Cover tape 21.3 mm wide and 0.1 mm thick must reach the sealing shoes without wandering sideways. It runs under a fixed round pin, 11.96 mm in diameter, and one collar at each of its edges keeps it in line. The collars stand 21.5 mm apart and are moved along the pin for other tape widths, so each must slide freely and then hold its place. The pin's axis is 9.3 mm above the tops of the track rails, and the front rail passes underneath when the track is set; nothing may touch it. Behind the rear collar stands the pin's holder, 5.5 mm from the face that guides the tape. Side forces are only those of a light tape. Two per machine, so 300 a year.

The height over the rails limits the diameter. At 18 mm the collar clears them by 0.3 mm and still stands 3 mm above the pin, far more than a tape 0.1 mm thick needs to stay between the two.

It is turned from 303 stainless, which cuts cleanly and needs no coating. The 12 mm bore slides on the pin with 0.04 mm of play.

One radial M3 thread takes a set screw that holds the collar wherever it is put. The 3 mm wall gives it six turns, and a screw 3 mm long ends flush, so nothing sticks out toward the passing rail.

The width is 5 mm. That leaves 1 mm of metal on each side of the thread and 0.5 mm to the pin's holder. Both outer edges have a 0.5 mm chamfer.

The part in OpenSCAD (millimetres):

```openscad
// Guide collar.

$fn = 96;

GUIDE_PIN_D = 12;
GUIDE_COLLAR_D = 18;  // one at each edge of the cover tape
GUIDE_COLLAR_L = 5;

d = GUIDE_COLLAR_D;
bore = GUIDE_PIN_D;
length = GUIDE_COLLAR_L;
edge = 0.5;
m = 3;
screw_at = GUIDE_COLLAR_L / 2;

// A round body along z with a bore; edge chamfers both ends.
module turned(d, length, bore, edge) {
    rotate_extrude()
        polygon([
            [bore / 2, 0],
            [d / 2 - edge, 0],
            [d / 2, edge],
            [d / 2, length - edge],
            [d / 2 - edge, length],
            [bore / 2, length]
        ]);
}

difference() {
    turned(d, length, bore, edge);

    // Tapped hole at the thread's major diameter, through one side
    translate([0, 0, screw_at])
        rotate([0, 90, 0])
            cylinder(d = m, h = d);
}
```
